Needed: 20 a year of a support on which the tail end of a sloping rail is screwed down to a level frame.

The frame offers the top flange of its end channel, 54 mm wide and 7 mm thick. Take that flange's top and the channel's outer face as datums. The rail's sole is 188 mm wide and 44 mm long. Its underside passes 7.3 mm above the flange at 25 mm in from the face, and rises at 3.6 degrees going inward. Two M12 screws come down square to the sole, 34 mm either side of the rail's middle, and meet its underside 26.7 mm in from the face. They reach 15 mm below it.

The seat carries up to 3 kN downward, mostly from a chain that pulls on the rail. The sole must bear flat, or tightening the screws would bend the rail.

What fills the gap is a thin wedge. I saw it from 10 mm S235 flat bar, 190 x 50 mm, so it is just larger than the sole and stays on the flange. The top is then milled at 3.6 degrees on an angle plate. That leaves about 5.8 mm at the outer edge and 8.9 mm at the inner one. Loose shims would be simpler to make, but would touch only along their edges.

The two M12 holes are square to the slope, so the screw heads seat flat. The wedge alone is too thin for a sound M12 thread. The holes therefore go right through and are tapped together with the flange below, which gives about 14 mm of thread, more than one diameter. Before that, the wedge is welded to the flange with a 4 mm fillet along each 50 mm end, which stays below the sole. One thread through two loose pieces couldn't clamp them, and would jam if the wedge shifted.

Strength isn't an issue: 3 kN over the sole's 188 x 44 mm is under 0.4 MPa.

CAD program (CadQuery, mm):

```python
"""Tail seat. z = 0 is the flange's top, x = 0 the rail's middle; the channel's outer face lies at y = +25."""

import math
import cadquery as cq

SIDES = (-1, 1)
BASE_L = 2070
BASE_Z = 145
BASE_H = 305
BASE_TOP = BASE_Z + BASE_H
PLATE_T = 10
SLOPE = 3.6
RAIL_Z = 596
SOLE_BOLT = 34
SOLE_SS = (85, 1092, 2048)
SEAT_W = 190
TAIL_SEAT_L = 50


def under_rail(y, depth):
    """Height above the floor, at y, of the plane that lies depth under the rails."""
    return RAIL_Z - y * math.tan(math.radians(SLOPE)) - depth / math.cos(math.radians(SLOPE))


TAIL_SEAT_Y = BASE_L - TAIL_SEAT_L / 2
TAIL_SEAT_T = under_rail(TAIL_SEAT_Y, PLATE_T) - BASE_TOP
TAIL_SCREWS = [(e * SOLE_BOLT, SOLE_SS[2]) for e in SIDES]

# The rails' plane, in the seat's frame
RAIL = cq.Plane(
    origin=(0, -TAIL_SEAT_Y, RAIL_Z - BASE_TOP),
    xDir=(1, 0, 0),
    normal=(0, math.sin(math.radians(SLOPE)), math.cos(math.radians(SLOPE))),
)


def post(width, length, height):
    """An upright length, its top cut to the rails' slope."""
    rise = length / 2 * math.tan(math.radians(SLOPE))
    return (
        cq.Workplane("YZ")
        .polyline([
            (-length / 2, 0),
            (length / 2, 0),
            (length / 2, height - rise),
            (-length / 2, height + rise),
        ])
        .close()
        .extrude(width / 2, both=True)
    )


seat = (
    post(SEAT_W, TAIL_SEAT_L, TAIL_SEAT_T)
    .copyWorkplane(cq.Workplane(RAIL))
    .pushPoints(TAIL_SCREWS)
    .hole(12)
)

result = seat
```
